An optical encoder sits behind a servo motor. Its housing carries the shaft and the sensor, which reads a glass disc over 0.3 mm.

Datum: the motor's rear face, rearward positive; angles from the x axis.
- Motor: a 45 mm centring ring, 2 high; M3 threads on 52 mm at 80°, 200° and 320°, reached from behind.
- Bearings, bonded in from the front: 6800 (19 × 5) at 9 and 688 (16 × 5) at 18.5. A wave washer, 1 mm high when fitted, pushes the 6800 forward with 25 N.
- Sensor board: underside at 25.8; two M2 screws at radius 25.3, 35° either side of the bottom; 2 mm dowels at (±8, −14).
- Disc: 44 mm, from 28 to 29.
- Main board: underside at 35.5; M2.5 screws on 52 mm at 100°, 220° and 340°.
- Dust ring: 60.4 mm bore, over your rim.

4,000 a year, at about 80 °C.

A 0.3 mm reading gap holds only if bearings and sensor sit in one piece, so everything is carried by one A380 die casting.

A plate 4 mm thick and 60 mm across stands on three legs 21 mm high. M3 screws pass down through the legs. Feet, a 45 mm pilot cut inside them, and both bearing seats are turned in one chucking, so the encoder shaft lines up with the motor.

The seats are 0.025 mm over the bearings' size for the bond. They step from 19 to 16 mm, since both bearings enter from the front, and the wave washer rests on the step at 15.

Three posts, 10.5 mm high, carry the main board. They stand 20° beside the legs, which leaves the leg screws free, and clear the glass disc by 1 mm.

The sensor board lies on four small pads, 0.8 mm high. Only these are milled to set its height, and the dowel holes in two of them fix its place.

The part in build123d (millimetres):

```python
"""Encoder housing."""

import math
from build123d import *

STOCK = 0.6  # left on die castings for machining
LEAD_IN = 0.5
PITCH = {2: 0.4, 2.5: 0.45, 3: 0.5, 4: 0.7, 5: 0.8, 8: 1.25}
CLEAR = {2: 2.4, 2.5: 2.9, 3: 3.4, 4: 4.5, 5: 5.5, 8: 9}
DRILL_POINT = 140


def polar(radius, angle):
    return radius * math.cos(math.radians(angle)), radius * math.sin(math.radians(angle))


def spaced(count, first=0):
    return [first + 360 / count * k for k in range(count)]


def bolt_circle(diameter, count, first=0):
    return [polar(diameter / 2, angle) for angle in spaced(count, first)]


FRAME_AT, FRAME_L = 16, 76
INPUT_BEARING, INPUT_BEARING_AT = (10, 19, 5, 12.9), 139  # 6800, at the encoder's coupling
ENCODER_BEARING, ENCODER_BEARING_AT = (8, 16, 5, 10.6), 148.5  # 688, under the code disc
BOND_PLAY = 0.025
ENCODER_WAVE = (18.6, 15.3, 0.25, 1)  # pushes the 6800's outer ring away from the 688's with 25 N; it is bonded so, without play
REAR_AT = FRAME_AT + FRAME_L
DRUM_L = 38
REAR_RING_D = 45
REAR_RING_H = 2
ENCODER_AT = REAR_AT + DRUM_L
ENCODER_D, LEG_H, ENCODER_T, POST_H, ENCODER_HUB_D, ENCODER_LIP_D = 60, 21, 4, 10.5, 25, 13
ENCODER_CIRCLE, LEG_D, POST_D, POST_THREAD = 52, 8.4, 6.2, 5.5
LEGS, POSTS = bolt_circle(ENCODER_CIRCLE, 3, 80), bolt_circle(ENCODER_CIRCLE, 3, 100)
SENSOR_SCREWS, SENSOR_PAD_D, SENSOR_PAD_H = [polar(25.3, 270 + side * 35) for side in (-1, 1)], 4.4, 0.8  # their heads stand outside the disc
SENSOR_DOWELS = [(-8, -14), (8, -14)]
DOWEL_D = 2
DUST_SKIRT = 2


def outline(points, plane=Plane.XY):
    """A face from corners (x, y) or (x, y, radius)."""
    with BuildSketch(plane) as sketch:
        with BuildLine():
            Polyline(*[p[:2] for p in points], close=True)
        make_face()
        for x, y, radius in (p for p in points if len(p) > 2):
            fillet(sketch.vertices().sort_by_distance((x, y, 0))[0], radius)
    return sketch.sketch


def half_section(points):
    return outline([(p[0] / 2, *p[1:]) for p in points], Plane.XZ)


def point_of(d):
    return d / 2 / math.tan(math.radians(DRILL_POINT / 2))


def drilled_for(d, thread):
    """Depth of the tap drill's full diameter under a thread of this length."""
    return round(thread + 1.6 * PITCH[d], 2)


def tapped_hole(d, thread):
    """A blind tapped hole from z = 0 downward."""
    core, depth = d - PITCH[d], drilled_for(d, thread)
    with BuildPart() as hole:
        revolve(half_section([(0, 0), (d, 0), (d, -thread), (core, -thread), (core, -depth), (0, -depth - point_of(core))]), Axis.Z)
    return hole.part


def facing_rear(z, points):
    return [Location((x, y, z)) for x, y in points]


ENCODER_TOP = LEG_H + ENCODER_T
ENCODER_MOUTH, ENCODER_STEP = INPUT_BEARING_AT - ENCODER_AT - LEAD_IN, INPUT_BEARING_AT + INPUT_BEARING[2] + ENCODER_WAVE[3] - ENCODER_AT
ENCODER_SEAT_END = ENCODER_BEARING_AT + ENCODER_BEARING[2] - ENCODER_AT
INPUT_SEAT_D, ENCODER_SEAT_D = INPUT_BEARING[1] + BOND_PLAY, ENCODER_BEARING[1] + BOND_PLAY
ENCODER_BORE = [(INPUT_SEAT_D + LEAD_IN, ENCODER_MOUTH), (INPUT_SEAT_D, ENCODER_MOUTH + LEAD_IN / 2), (INPUT_SEAT_D, ENCODER_STEP),
                (ENCODER_SEAT_D + LEAD_IN, ENCODER_STEP), (ENCODER_SEAT_D, ENCODER_STEP + LEAD_IN / 2), (ENCODER_SEAT_D, ENCODER_SEAT_END),
                (ENCODER_LIP_D, ENCODER_SEAT_END), (ENCODER_LIP_D, ENCODER_TOP)]
ENCODER_FEET = [(ENCODER_D + 4, 0), (REAR_RING_D, 0), (REAR_RING_D, REAR_RING_H + LEAD_IN), (REAR_RING_D - 4, REAR_RING_H + LEAD_IN)]


def encoder_housing_casting():
    standing = dict(align=(Align.CENTER, Align.CENTER, Align.MIN))
    front, rear = INPUT_BEARING[1], ENCODER_BEARING[1]
    core = [(rear - 2.2 * STOCK, ENCODER_SEAT_END - STOCK), (rear - STOCK, ENCODER_STEP - STOCK), (front - 2 * STOCK, ENCODER_STEP - STOCK), (front - STOCK, ENCODER_MOUTH)]
    with BuildPart() as casting:
        revolve(half_section([(ENCODER_HUB_D - 1, ENCODER_MOUTH), (ENCODER_HUB_D, LEG_H, 1), (ENCODER_D + 2 * STOCK, LEG_H), (ENCODER_D + STOCK, ENCODER_TOP),
                              (ENCODER_LIP_D - 2 * STOCK, ENCODER_TOP), (ENCODER_LIP_D - STOCK, ENCODER_SEAT_END - STOCK), *core]), Axis.Z)
        with Locations(*facing_rear(-STOCK, LEGS)):
            Cone(LEG_D / 2 - 0.1, LEG_D / 2 + 0.4, LEG_H + STOCK, **standing)
        with Locations(*facing_rear(ENCODER_TOP, POSTS)):
            Cone(POST_D / 2, POST_D / 2 - 0.35, POST_H + STOCK, **standing)
        with Locations(*facing_rear(ENCODER_TOP, SENSOR_SCREWS + SENSOR_DOWELS)):
            Cone(SENSOR_PAD_D / 2 + 0.3, SENSOR_PAD_D / 2, SENSOR_PAD_H + STOCK, **standing)
    return casting.part


with BuildPart() as housing:
    add(encoder_housing_casting())
    revolve(half_section([*ENCODER_FEET, (REAR_RING_D - 4, -2 * STOCK), (ENCODER_D + 4, -2 * STOCK)]), Axis.Z, mode=Mode.SUBTRACT)
    revolve(half_section([(0, ENCODER_MOUTH), *ENCODER_BORE, (0, ENCODER_TOP)]), Axis.Z, mode=Mode.SUBTRACT)
    revolve(half_section([(ENCODER_D, LEG_H - DUST_SKIRT), (ENCODER_D + 4, LEG_H - DUST_SKIRT), (ENCODER_D + 4, ENCODER_TOP), (ENCODER_D, ENCODER_TOP)]), Axis.Z, mode=Mode.SUBTRACT)
    split(bisect_by=Plane.XY.offset(ENCODER_TOP + POST_H), keep=Keep.BOTTOM)
    with Locations(*facing_rear(ENCODER_TOP, LEGS)):
        Hole(CLEAR[3] / 2)
    with Locations(*facing_rear(ENCODER_TOP + POST_H, POSTS)):
        add(tapped_hole(2.5, POST_THREAD), mode=Mode.SUBTRACT)
    with Locations(*facing_rear(ENCODER_TOP + SENSOR_PAD_H, SENSOR_SCREWS + SENSOR_DOWELS)):
        Cylinder(SENSOR_PAD_D / 2 + 0.3, STOCK, align=(Align.CENTER, Align.CENTER, Align.MIN), mode=Mode.SUBTRACT)
        Hole(DOWEL_D / 2)  # two tapped M2, two reamed

result = housing.part
```
